Where a 3 mm cord leaves a small optical plug, its bend has to be eased toward a radius of 30 mm. Behind the plug's rear face, which is the datum, a metal sleeve of 3.85 mm diameter carries a shrunk-on plastic tube: 4.35 mm in diameter from 2 to 7 mm, then 3.5 mm from 8 to 15 mm. The piece is pushed on from the cord's side, without glue, and must stay in place in handling. Plugs sit side by side 6.25 mm apart, and there is room for 45 mm behind the datum; 400,000 pieces a year.

The space between ports sets the thickness: at 5.6 mm diameter, about 5.7 mm once stretched over its seat, two neighbours keep about 0.55 mm between them. TPE is soft enough to snap on and bend, and is injection moulded round one tapered pin.

The bore is 4.1 mm where it grips the shrunk tube, 0.25 mm tight. In front of the tube it narrows to a 3.75 mm lip, which drops behind the tube's front edge, a step of 0.25 mm all round, and keeps the boot from creeping back.

From there the bore tapers to 3.2 mm at the tail and the outside to 4.3 mm, over a length of 29.5 mm, so the boot grows softer toward the free cord. Near the tail, four pairs of slots, 0.5 mm wide, soften it further. They leave webs of 1.2 mm that change direction by 90° from one pair to the next, so it gives way in both planes.

The model, in OpenSCAD:

```openscad
// LC boot.

$fn = 96;

PLAY = 0.2;
EDGE = 0.15;
BOOT_FIT = 0.25;
LIP_FIT = 0.6;
CORD_D = 3;
SC_BOOT_D = 6.7;
CRIMP_D = 3.85;
LC_SLEEVE_L = 7;
SHRINK_X = 2;
SHRINK_WALL = 0.25;
LC_BOOT_L = 29.5;
LC_BOOT_D = 5.6;
LC_BOOT_END_D = 4.3;
LC_SLOT_XS = [19, 20.5, 23.5, 25];
LC_SLOT_W = 0.5;
LC_WEB = 1.2;
EPS = 0.01;

// A round feature from the [x, diameter] corners of its half section.
module revolved(corners) {
    rotate([0, 90, 0])
        rotate_extrude()
            polygon([for (c = corners) [c[1] / 2, c[0]]]);
}

// Pairs of slots that leave their webs at top and bottom, and at the flanks, in turn.
module cut_boot_slots(places, width, web) {
    difference() {
        children();
        for (k = [0 : len(places) - 1], a = [0, 180])
            translate([places[k], 0, 0])
                rotate([90 * (k % 2) + a, 0, 0])
                    translate([0, (web + SC_BOOT_D) / 2, 0])
                        cube([width, SC_BOOT_D, SC_BOOT_D], center = true);
    }
}

// A boot's bore: a lip that snaps over the front edge of its seat, a length that grips the seat, then a taper to the cord.
module boot_core(seat, seat_at, seat_end, length) {
    lip = seat - LIP_FIT;
    tight = seat - BOOT_FIT;
    revolved([
        [-EPS, 0],
        [-EPS, tight],
        [0, tight],
        [0.4, lip],
        [seat_at, lip],
        [seat_at, tight],
        [seat_end, tight],
        [length, CORD_D + PLAY],
        [length + EPS, CORD_D + PLAY],
        [length + EPS, 0]
    ]);
}

module lc_boot_core() {
    boot_core(CRIMP_D + 2 * SHRINK_WALL, SHRINK_X, LC_SLEEVE_L, LC_BOOT_L);
}

cut_boot_slots(LC_SLOT_XS, LC_SLOT_W, LC_WEB)
    difference() {
        revolved([
            [0, 0],
            [0, LC_BOOT_D - 2 * EDGE],
            [EDGE, LC_BOOT_D],
            [LC_BOOT_L - EDGE, LC_BOOT_END_D],
            [LC_BOOT_L, LC_BOOT_END_D - 2 * EDGE],
            [LC_BOOT_L, 0]
        ]);
        lc_boot_core();
    }
```
